A robot's 170 g scanning LiDAR must stand level in front of an upright steel frame wall. Taking the wall's front face and the sensor's underside as datums, the wall has two M4 threads at y = ±16 mm, 22 mm down; the sensor's base is 48 mm square, centred 26 mm out, with two M3 threads at y = ±18. Its beam has to stay within 0.1 degree in steady running, hits on the bumper may shake it at 10 g, and each of the 3,000 robots a year has one.

Level matters more than strength here. The sensor weighs 1.7 N and sits 26 mm out, so it bends the sheet with 44 N mm. In 2 mm steel, 56 mm wide, that tilts the shelf by roughly 0.01 degree, a tenth of what is allowed. At 10 g, 17 N acting some 62 mm above the wall's screws gives 1,054/31 = 34 MPa beside their holes.

So a plain angle is stiff and strong enough: DC01, laser-cut, with one bend and no gussets. Straight from the press brake and simply screwed on, though, it would miss the 0.1 degree: a press-brake bend is true to about half a degree, and the play of the wall's screws in their holes, 32 mm apart, lets the piece cock sideways by 0.5/32, or 0.9 degree. Each coated bracket is therefore bent true until its shelf is square to the leg within 0.05 mm over its 44 mm flat, and a jig holds the shelf level within 0.05 mm over its 56 mm width while the wall's screws are tightened. On an upright wall, that leaves 0.07 degree fore and aft, or 0.08 with the sag, and 0.05 sideways; as these tilts are square to each other, they make √(0.08² + 0.05²) = 0.09 degree together. The shelf reaches 48 mm out and carries nearly the whole base. The leg hangs down 33 mm, far enough to surround the wall's two screws, which pass through 4.5 mm holes.

The sensor is screwed on from below through two 3.4 mm holes. It goes onto the bracket first, while the shelf's underside is easy to reach, and the pair is then set in the jig, which grips the 4 mm of shelf left free on either side of the sensor, and screwed to the wall from the front. Powder coat finishes the piece.

The part in build123d (millimetres):

```python
"""Lidar bracket, drawn where it sits in the robot: X forward, Y left, Z up from the floor.

The wall's front face is x = 178, and the sensor's underside is z = 248.
"""

import math
from build123d import *

CLEAR = {3: 3.4, 4: 4.5, 5: 5.5, 6: 6.6}
SHEET = 2
FRAME_FRONT_X = 178
LIDAR_X, LIDAR_Z, LIDAR_PITCH, LIDAR_SCREWS = 204, 248, 36, [(y, 226) for y in (-16, 16)]
X, Y, Z = Vector(1, 0, 0), Vector(0, 1, 0), Vector(0, 0, 1)
SIDES = (1, -1)
sin, cos, tan = (lambda a, f=f: f(math.radians(a)) for f in (math.sin, math.cos, math.tan))


def rod(point, way, d, length, draft=0):
    """A cylinder from a point; with draft it widens on its way."""
    plane = Plane(point, z_dir=way)
    return Solid.make_cone(d / 2, d / 2 + length * tan(draft), length, plane) if draft else Solid.make_cylinder(d / 2, length, plane)


def across(axis, at):
    """The plane square to X (its points are y, z), Y (x, z) or Z (x, y), and the way of that axis."""
    return {"X": (Plane.YZ.offset(at), X), "Y": (Plane.XZ.offset(-at), Y), "Z": (Plane.XY.offset(at), Z)}[axis]


def folded(points, t, axis, start, end):
    """Sheet whose middle runs through the points, bent to an inner radius of one thickness."""
    plane, way = across(axis, start)
    with BuildSketch(plane) as section:
        with BuildLine():
            FilletPolyline(*points, radius=1.5 * t)
        trace(line_width=t)
    return Solid.extrude(section.sketch.face(), way * (end - start))


def bores(points, way, d, reach=4):
    """Holes through a thin wall."""
    return [rod(Vector(p) - way * reach, way, d, 2 * reach) for p in points]


x, z = FRAME_FRONT_X + SHEET / 2, LIDAR_Z - SHEET / 2
with BuildPart() as bracket:
    add(folded([(x, z - 32), (x, z), (LIDAR_X + 22, z)], SHEET, "Y", -28, 28))  # bent true once coated: shelf square to the leg within 0.05 over its flat
    add(bores([(x, y, pz) for y, pz in LIDAR_SCREWS], X, CLEAR[4]) + bores([(LIDAR_X, s * LIDAR_PITCH / 2, z) for s in SIDES], Z, CLEAR[3]), mode=Mode.SUBTRACT)

result = bracket.part
```
